To find its home position, a plate shuttle must interrupt a slotted optical sensor shortly before it reaches its left stop. This part does so, fixed to the left end face of the shuttle's carriage. Measured from the rail's axis and the carriage's underside, the face has M3 threads 5.5 and 11.5 mm in front, both 5 mm up. The sensor's 3 mm gap is centred on the axis; its floor is 0.65 mm below the underside and its arms end 6.35 mm above. With the carriage on its stop, the sensor's middle is 16 mm beyond the end face. The stop, a 10 mm rubber buffer, meets that face from 2 to 12 mm behind the axis. There is no load but the shuttle's own starting and stopping, and 400 are needed per year.

An opaque blade has to reach out along the rail without getting between carriage and buffer. I make it as a small angle, laser-cut from 0.91 mm stainless sheet and bent once, with an inside radius of one thickness.

The blade stands 18 mm out from the end face, so it covers the sensor's middle 2 mm before the stop. At less than 16 mm it would never get there. In the 3 mm gap the sheet leaves 1 mm on each side. The blade is 8 mm high, with its lower edge 1.65 mm above the sensor's floor and its upper edge above the arms.

The foot, 15.4 mm long, points forward, since the buffer strikes the face behind the axis. Its two 3.4 mm holes allow a little adjustment. The nearer one is 6 mm from the blade's outer side, so an M3 button head stays clear of the bend.

CAD program (CadQuery, mm):

```python
"""X flag.

The origin lies on the carriage's end face, 5 mm above its underside and
half the sheet's thickness behind the rail's axis. x points forward, y up
and z out along the rail, to the left.
"""

import cadquery as cq

FLAG_T = 0.91
X_FLAG_SIZE = (15.4, 8, 18)
CLEAR = {2: 2.4, 3: 3.4, 4: 4.5}

X_FLAG_HOLES = [(x, 0) for x in (6, 12)]


def folded(foot, blade, thickness, radius, width):
    """Sheet folded into an L, with one inside radius."""
    return (
        cq.Workplane("XZ")
        .polyline([
            (0, 0),
            (foot, 0),
            (foot, thickness),
            (thickness, thickness),
            (thickness, blade),
            (0, blade),
        ])
        .close()
        .extrude(width / 2, both=True)
        .edges("|Y")
        .edges(cq.selectors.NearestToPointSelector((0, 0, 0)))
        .fillet(radius + thickness)
        .edges("|Y")
        .edges(cq.selectors.NearestToPointSelector((thickness, 0, thickness)))
        .fillet(radius)
    )


foot, wide, blade = X_FLAG_SIZE
holes = (
    cq.Workplane("XY")
    .pushPoints(X_FLAG_HOLES)
    .circle(CLEAR[3] / 2)
    .extrude(FLAG_T)
)
flag = folded(foot, blade, FLAG_T, FLAG_T, wide).cut(holes)

result = flag
```
